Grinding dust must stay out of a robot's iron pedestal where its cable sockets are mounted. This seal lies between a machined flat on the pedestal and a 3 mm steel connector plate, 82 × 172 mm with 6 mm corner radii. From the plate's centre, the opening in the flat is 58 × 158 mm with 7.5 mm corner radii, and six M4 screws pass at x = ±35 mm and y = 0 and ±78 mm. The seal must not show beyond the plate or cover the opening, through which plugs are handled. It sees 0 to 45 °C and traces of grease, and is squeezed again whenever the plate has been off. Yearly need: 60.

A flat ring is enough, since both faces are flat and nothing presses from inside. Nitrile rubber stands the grease and recovers when the plate is refitted. At 60 a year it is cut from sheet; a moulded profile would need a tool and a groove in the casting.

The sheet is 2 mm thick and is squeezed to 1.6, or 20%, which takes up the slight bow of a 3 mm plate between screws 78 mm apart. Outline and window follow the plate and the opening, but not flush with them, since the rubber needs room to spread: it keeps its volume, so at 20% squeeze a flush band, 12 mm wide at the sides, would grow to about 15 mm and stand out some 1.5 mm beyond the plate and into the opening, which the brief forbids. Every edge is therefore set back by 1.75 mm: the outline is 78.5 × 168.5 mm with 4.25 mm corner radii, the window 61.5 × 161.5 mm with 9.25 mm. The band is 8.5 mm wide at the sides, which spreads to about 10.6 mm, or 1.1 mm on each side, and 3.5 mm at the ends.

The 4.5 mm screw holes leave 2 mm of rubber on either side where the band is narrowest round them. The seal therefore closes round every screw, and the screws hold it in place.

CAD program (CadQuery, mm):

```python
"""Connector gasket."""

import cadquery as cq

CLEARANCE = {3: 3.4, 4: 4.5, 5: 5.5, 6: 6.6, 8: 9, 10: 11, 12: 13.5, 16: 17.5, 20: 22}
GASKET = 2
PANEL_W = 82
PANEL_H = 172
PANEL_WINDOW, PANEL_CORNER, PANEL_BOLTS = (58, 158), 7.5, (70, 156)
SET_BACK = 1.75  # of every edge from plate and opening, for the squeezed rubber to spread

PANEL_SCREWS = [(x * PANEL_BOLTS[0] / 2, y * PANEL_BOLTS[1] / 2) for x in (-1, 1) for y in (-1, 0, 1)]

window = (
    cq.Workplane("XY")
    .rect(*(side + 2 * SET_BACK for side in PANEL_WINDOW))
    .extrude(GASKET)
    .edges("|Z")
    .fillet(PANEL_CORNER + SET_BACK)
)

gasket = (
    cq.Workplane("XY")
    .rect(PANEL_W - 2 * SET_BACK, PANEL_H - 2 * SET_BACK)
    .extrude(GASKET)
    .edges("|Z")
    .fillet(6 - SET_BACK)
    .cut(window)
    .faces(">Z")
    .workplane(origin=(0, 0, GASKET))
    .pushPoints(PANEL_SCREWS)
    .hole(CLEARANCE[4])
)

result = gasket
```
